When a child holds a toy's leg, the drive has to slip before the motor stalls. The hub turns with the crankshaft and takes its torque from a gear that is otherwise loose. Slip must start above the 40 mN m of walking and below the 100 mN m of stall.

Positions are along the shaft from the toy's middle, in mm. Shaft: steel hexagon, 3 across flats. Housing walls: -8.2 and +8.2. Gear: acetal, Ø5.72 bore, driving face at -6.5 with a Ø13 recess in front of it, back at -4.7; its face will be cut to match your hub. Spring: Ø5.7 inside, 10.5 long when free, 1.76 N/mm, from the gear's back to a collar. Collar: from 1.5 to 7.3, Ø5.7 bore; the hub has to keep it on.

All faces are greased, with friction of 0.12 to 0.2. We build 200,000 toys a year.

Six teeth, 0.7 mm high with 40° flanks, stand on a Ø12.6 flange at a mean radius of 5.3 mm. At their crest the spring is squeezed by 4.3 + 0.7 = 5.0 mm and presses with 8.8 N. That gives 8.8 x tan 47° x 5.3 = 50 mN m; the gear's own drag brings it to an estimated 60, or 80 with poor grease. Both lie inside the window.

A Ø5.6 sleeve carries gear, spring and collar. Its end is heat-staked to a Ø6.8 head, 0.7 mm thick, behind the collar, so the clutch is a closed unit before it meets the shaft. The hub is moulded without this head, and with 0.9 mm more sleeve to form it. The head takes 10.5 mm³ and that stock holds 10.7; 0.8 mm would hold only 9.5 and leave the head short.

The hexagonal bore is tight, by 0.04 mm, only over the 4.5 mm under the gear, and free beyond. The gear's side load therefore meets no slack between hub and shaft.

Moulded acetal can be staked. The gear is acetal too, and dry the two would squeak and wear; they slide well only with the grease.

CAD program (CadQuery, mm):

```python
"""Clutch hub. It grips the shaft under the gear. Its end is heat-staked over the collar, so that the clutch holds its own spring."""

import math
import cadquery as cq

DRAFT = 0.8
STAKE = 0.7  # height of a heat-staked head
SHAFT_AF = 3
CLUTCH_FACE = -6.5
CLUTCH_D = 12.6
CLUTCH_TOOTH = 0.7
CLUTCH_TEETH = 6
CLUTCH_RING, CLUTCH_FLANK, CLUTCH_GRIP, CLUTCH_TIGHT = (4.6, 6), 40, 4.5, 0.04
CLUTCH_HALF = 8
CLUTCH_SLEEVE_D = 5.6
CLUTCH_HEAD_D = 6.8


def peg(d, start, end, draft=DRAFT):
    """A round along Z, d across at start, that narrows toward end by draft."""
    length = end - start
    if not draft:
        return cq.Workplane("XY", origin=(0, 0, start)).circle(d / 2).extrude(length)
    top = d / 2 - length * math.tan(math.radians(draft))
    return cq.Workplane(obj=cq.Solid.makeCone(d / 2, top, length, pnt=cq.Vector(0, 0, start)))


def hexagon(across_flats, start, end, taper=0):
    length = end - start
    across_corners = across_flats / math.cos(math.radians(30))
    bar = cq.Workplane("XY", origin=(0, 0, start)).polygon(6, across_corners)
    if not taper:
        return bar.extrude(length)
    end_flats = across_flats - 2 * length * math.tan(math.radians(taper))
    return bar.workplane(offset=length).polygon(6, end_flats / math.cos(math.radians(30))).loft()


def clutch_teeth():
    """A ring of greased teeth, which ride out of their grooves when a child holds a leg."""
    slope, (start, end) = math.tan(math.radians(CLUTCH_FLANK)), CLUTCH_RING
    foot = 0.5 + CLUTCH_TOOTH / slope
    tip = foot - (CLUTCH_TOOTH + 0.2) / slope
    low, high = CLUTCH_FACE - 0.2, CLUTCH_FACE + CLUTCH_TOOTH
    tooth = (
        cq.Workplane("YZ", origin=(start, 0, 0))
        .polyline([(-foot, low), (foot, low), (tip, high), (-tip, high)])
        .close()
        .extrude(end - start)
    )
    return [tooth.rotate((0, 0, 0), (0, 0, 1), 360 * k / CLUTCH_TEETH) for k in range(CLUTCH_TEETH)]


head = peg(CLUTCH_HEAD_D, CLUTCH_HALF - STAKE, CLUTCH_HALF, 0)
hub = (
    peg(CLUTCH_D, -CLUTCH_HALF, CLUTCH_FACE, 0)
    .union(peg(CLUTCH_SLEEVE_D, CLUTCH_FACE, CLUTCH_HALF))
    .union(head)
)
for tooth in clutch_teeth():
    hub = hub.union(tooth)
hub = hub.cut(hexagon(SHAFT_AF - CLUTCH_TIGHT, -CLUTCH_HALF, 0))
hub = hub.cut(hexagon(SHAFT_AF + 0.04, CLUTCH_GRIP - CLUTCH_HALF, CLUTCH_HALF + 1, -0.55))

result = hub
```
